Seal needed under a small electrical receptacle on the outside of a servo motor, where coolant and oil splash. Positions are from the receptacle's axis.

- Below: a milled pad, 26 mm square, with a 19 mm well in its middle and four M2.5 threads at (±9, ±9), 5.2 mm deep.
- Above: the receptacle's flange, 23.5 mm square and 1.6 mm thick, with a tail 13 mm across that reaches down into the well.
- The screws are M2.5 × 8 and must not run out of thread before the joint is tight.
- The joint has to reach IP67, and stay tight after the receptacle has been lifted for service and put back.
- 6,000 a year.

Small M2.5 screws can't press hard, so the joint wants something soft and thick that seals at low force. Nitrile rubber is soft and stands oil. At 2.5 mm thick, it is squeezed to 2 mm, or by 20%.

The thickness also suits the screws. Under the 1.6 mm flange and 2 mm of rubber, an 8 mm screw enters the thread by 4.4 mm, with 0.8 mm to spare. A gasket squeezed below 1.2 mm would let the screws run out of thread first.

The outline is the pad's own 26 mm square, with corners of 1.5 mm. The 14 mm hole lets the 13 mm tail through. Between each 2.9 mm screw hole and the 19 mm well, 1.8 mm of rubber is pressed onto the pad, so water that creeps down a screw still meets a seal.

It is a flat shape with no fine detail, so it is cut from sheet on a steel-rule die.

The part in build123d (millimetres):

```python
"""Brake gasket."""

from build123d import *

clear = {2.5: 2.9, 3: 3.4, 4: 4.5, 5: 5.5}
plug_pad = 26
plug_hole = 14
plug_gasket_sheet = 2.5
plug_holes = 18
plug_screws = [(i * plug_holes / 2, j * plug_holes / 2) for i in (-1, 1) for j in (-1, 1)]

with BuildPart() as part:
    with BuildSketch():
        RectangleRounded(plug_pad, plug_pad, 1.5)
        Circle(plug_hole / 2, mode=Mode.SUBTRACT)
        with Locations(*plug_screws):
            Circle(clear[2.5] / 2, mode=Mode.SUBTRACT)
    extrude(amount=plug_gasket_sheet)

result = part.part
```
